An inductive switch tells a stacker that a pallet has reached the fork heels. It needs a holder on the carriage's front plate, a vertical steel face.

- The switch is an M12 x 1 barrel, 55 mm long, held by two nuts 17 mm across flats and 4 mm thick. It points straight down.
- Its axis is 14 mm ahead of the face.
- Below it slides a steel flange. The switch's end must stand 2 mm above this, adjustable; the switch responds up to 4 mm.
- Pallets come as close as 49 mm to the face.
- An accidental pull on the cable may reach 100 N.
- One per truck, 200 a year; indoors, with vibration from the floor.

The gap is set by the switch's own nuts, so the holder only has to be a stiff shelf with a hole. I laser-cut it from 5 mm S235 and weld its straight edge to the carriage; a screwed bracket could work loose.

It reaches 28 ahead of the face and is 30 wide, well behind any pallet. The hole is 12.5, in the middle, 14 from the face. A nut measures 9.8 from centre to corner, so about 4 mm remains for the weld bead. The two outer corners are rounded to 8.

The worst pull is away from the face at the barrel's upper end, 35 above the middle of the shelf. It bends the root with 100 x 35 / 125 mm³ = 28 MPa. The thickness is there for stiffness: the shelf must not tremble within a 2 mm gap.

CAD program (FreeCAD, mm):

```python
"""Switch lug, about the switch's axis. x points ahead, and the carriage's face is at x = -14; the shelf's top is at z = 0, 25 above the flange."""

import FreeCAD as App
import Part
from FreeCAD import Vector

HEEL_X = 507
SENSOR_HOLE = 12.5
FLAP_TRAVEL = 22
FLAP_TRIP = 8
SWITCH_LUG_T = 5
SWITCH_X = HEEL_X + FLAP_TRAVEL - FLAP_TRIP

back = HEEL_X - SWITCH_X
lug = Part.makeBox(14 - back, 30, SWITCH_LUG_T, Vector(back, -15, -SWITCH_LUG_T))

# the two upright edges at the front
corners = [e for e in lug.Edges if e.CenterOfMass.x > 13.9 and abs(e.CenterOfMass.y) > 14.9]
lug = lug.makeFillet(8, corners)

lug = lug.cut(Part.makeCylinder(SENSOR_HOLE / 2, SWITCH_LUG_T + 2, Vector(0, 0, -SWITCH_LUG_T - 1)))

result = lug
Part.show(result)
```
